- Carries the live upper half of one pole of a 600 V, 600 A switch on an earthed steel pan.
- Datum: the blades' pivot on the pole's centreline; depths run backward.
- Pan at depth 94, with M6 threads 14 right, 71 below; 14 right, 168 up; 56 left, 168 up.
- Copper hinge post: seat at depth 46, from 62 to 14 left and from 25 up to 60 below, M6 threads 25 and 50 left, 10 up. Its arm, from 25 up to 25 below, runs on to the right to reach the pivot. It must not twist.
- Fuse bolt, M12: 37.5 left, 38 below, tightened from the front only.
- Copper strap, 6 x 50, passes backward 105 up. Its clip lies behind the seat, on screws 32 left, 92 and 118 up.
- Blade buffer, M6, 59 up.
- Arc chute: two cheeks 2 thick, 36 apart, with tongues 6 deep from 80 to 153 up; screw 143 up, from behind into a steel foot that is tabbed into both cheeks and seats at depth 42.
- Next pole 100 away; 51 mm over surfaces between phases.
- Fault force 4 N per mm of conductor; copper up to about 140 °C.
- Three a switch, 1,800 a year.

Post, strap, buffer and chute must all line up with one pair of blades, so a single moulding places them. I chose BMC, compression moulded: it insulates, stands the hot copper, and 1,800 a year carry the tool.

- **Body:** a hollow block 48 mm high, the distance from pan to post. The top is 10 mm thick and the walls 6 mm. The hollow houses the strap's clip and lets screws come from behind.
- **Post:** kerbs 4 mm high leave it 0.3 mm of play and stop it turning on its screws.
- **Fuse nut:** a hexagonal pocket 11 mm deep traps an M12 nut, as no spanner reaches behind.
- **Strap and chute:** a slot of 6.6 x 50.6 mm steadies the strap. Grooves 3 mm wide take the cheeks.
- **Next pole:** a barrier 30 mm high beside the post lengthens the surface path.
- **Mould:** at least 1 degree of draft and no undercuts, so it opens straight.

The part in build123d (millimetres):

```python
"""Line base."""

from build123d import *

GAP = 0.2
PLAY = 0.3
SHEET = 2
BAR_T = 6
BAR_H = 50
STRAP_Z = 105
BASE_Y = 46
PAN_Y = 94
BASE_TOP = 10
BASE_WALL = 6
BASE_FOOT = 6
DRAFT = 1
ON_BUFFER_Z = 59
FUSE_X, FUSE_Z = -37.5, -114
FUSE_BOLTS = 152
UPPER_BOLT_Z = FUSE_Z + FUSE_BOLTS / 2
POST_X = (-62, -14)
POST_SCREWS = [(-25, 10), (-50, 10)]
CLIP_SCREWS = [(-32, 92), (-32, 118)]
LINE_BASE = dict(x0=-70, z0=-62, x1=27, z1=158, face=BASE_Y, nuts=[(FUSE_X, UPPER_BOLT_Z)])
LINE_FEET = [(14, -71), (-56, 168), (14, 168)]
CHUTE_W = 36
CHUTE_SCREW_Z = 143
CHUTE_BOSS, TONGUE_Z = 4, (80, 153)
HEX = {5: (8, 3.5, 4.7), 6: (10, 4, 5.2), 8: (13, 5.3, 6.8), 12: (18, 7.5, 10.8)}
CUT = Mode.SUBTRACT


def at_y(y):
    """Upright plane at depth y; what is extruded from it grows toward the front."""
    return Plane.XZ.offset(-y)


def outline(points, radius=0):
    with BuildSketch() as shape:
        Polygon(*points, align=None)
        if radius:
            fillet(shape.vertices(), radius)
    return shape.sketch


def rect(x0, y0, x1, y1, radius=0):
    return outline([(x0, y0), (x1, y0), (x1, y1), (x0, y1)], radius)


def cored(y, points, d, depth):
    """Moulded holes that narrow from the face at y; depth counts toward the front."""
    with BuildPart() as pins:
        with BuildSketch(at_y(y)), Locations(*points):
            Circle(d / 2)
        extrude(amount=depth, taper=DRAFT)
    return pins.part


def make_base_hollow(x0, z0, x1, z1, face, nuts):
    """Room under a base, less a boss for each nut."""
    with BuildPart() as hollow:
        with BuildSketch(at_y(PAN_Y)):
            add(rect(x0 + BASE_WALL, z0 + BASE_WALL, x1 - BASE_WALL, z1 - BASE_WALL, 3))
        extrude(amount=PAN_Y - face - BASE_TOP, taper=DRAFT)
        with BuildSketch(at_y(face + BASE_TOP)), Locations(*nuts):
            Circle(15)
        extrude(amount=-7, taper=3 * DRAFT, mode=CUT)
    return hollow.part


def make_base(x0, z0, x1, z1, face, nuts, screws, flange, feet):
    """Hollow insulating base on a flange; an M12 nut is trapped under the fuse's bolt."""
    with BuildPart() as base:
        with BuildSketch(at_y(PAN_Y)):
            add(rect(x0, z0, x1, z1, 5))
        extrude(amount=PAN_Y - face, taper=DRAFT)
        with BuildSketch(at_y(PAN_Y)):
            add(rect(*flange, 5))
        extrude(amount=BASE_FOOT, taper=DRAFT)
        add(make_base_hollow(x0, z0, x1, z1, face, nuts), mode=CUT)
        with BuildSketch(at_y(face)), Locations(*nuts):
            RegularPolygon(HEX[12][0] / 2 + 0.35, 6, major_radius=False)
        extrude(amount=-HEX[12][2] - GAP, taper=DRAFT, mode=CUT)
        add(cored(face, nuts, 14, -2 * BASE_TOP), mode=CUT)
        add(cored(face, screws, 7.2, -BASE_TOP), mode=CUT)
        add(cored(PAN_Y - BASE_FOOT, feet, 7.2, -BASE_FOOT), mode=CUT)
    return base.part


x0, z0, x1, z1, *_ = LINE_BASE.values()
left, right, top = POST_X[0] - PLAY, POST_X[1] + PLAY, BAR_H / 2 + PLAY
with BuildPart() as base:
    add(make_base(**LINE_BASE, screws=POST_SCREWS + CLIP_SCREWS + [(0, ON_BUFFER_Z)], flange=(x0, z0 - 18, x1, z1 + 18), feet=LINE_FEET))
    with BuildSketch(at_y(BASE_Y)):  # kerbs that aim the post
        add(outline([(left - 4, -52), (left, -52), (left, top), (right, top), (right, top + 4), (left - 4, top + 4)], 1))
        add(rect(right, -58, right + 4, -top - 3, 1))
    extrude(amount=4, taper=DRAFT)
    with BuildSketch(at_y(BASE_Y + BASE_TOP)), Locations((0, STRAP_Z)):
        Rectangle(BAR_T + 0.6, BAR_H + 0.6)
    extrude(amount=BASE_TOP, taper=-DRAFT, mode=CUT)
    with BuildSketch(at_y(BASE_Y)), Locations((0, sum(TONGUE_Z) / 2)), GridLocations(CHUTE_W + SHEET, 0, 2, 1):  # grooves for the cheeks
        Rectangle(SHEET + 1, TONGUE_Z[1] - TONGUE_Z[0] + 2)
    extrude(amount=-6.5, taper=DRAFT, mode=CUT)
    with BuildSketch(at_y(BASE_Y)), Locations((0, CHUTE_SCREW_Z)):  # boss that keeps the foot's tabs away from the cheeks' edge
        RectangleRounded(30, 18, 2)
    extrude(amount=CHUTE_BOSS, taper=DRAFT)
    add(cored(BASE_Y - CHUTE_BOSS, [(0, CHUTE_SCREW_Z)], 7.2, -BASE_TOP - CHUTE_BOSS), mode=CUT)
    with BuildSketch(at_y(BASE_Y)):  # barrier to the next pole
        add(rect(-69, -56, -64, 40, 2))
    extrude(amount=30, taper=DRAFT)

result = base.part
```
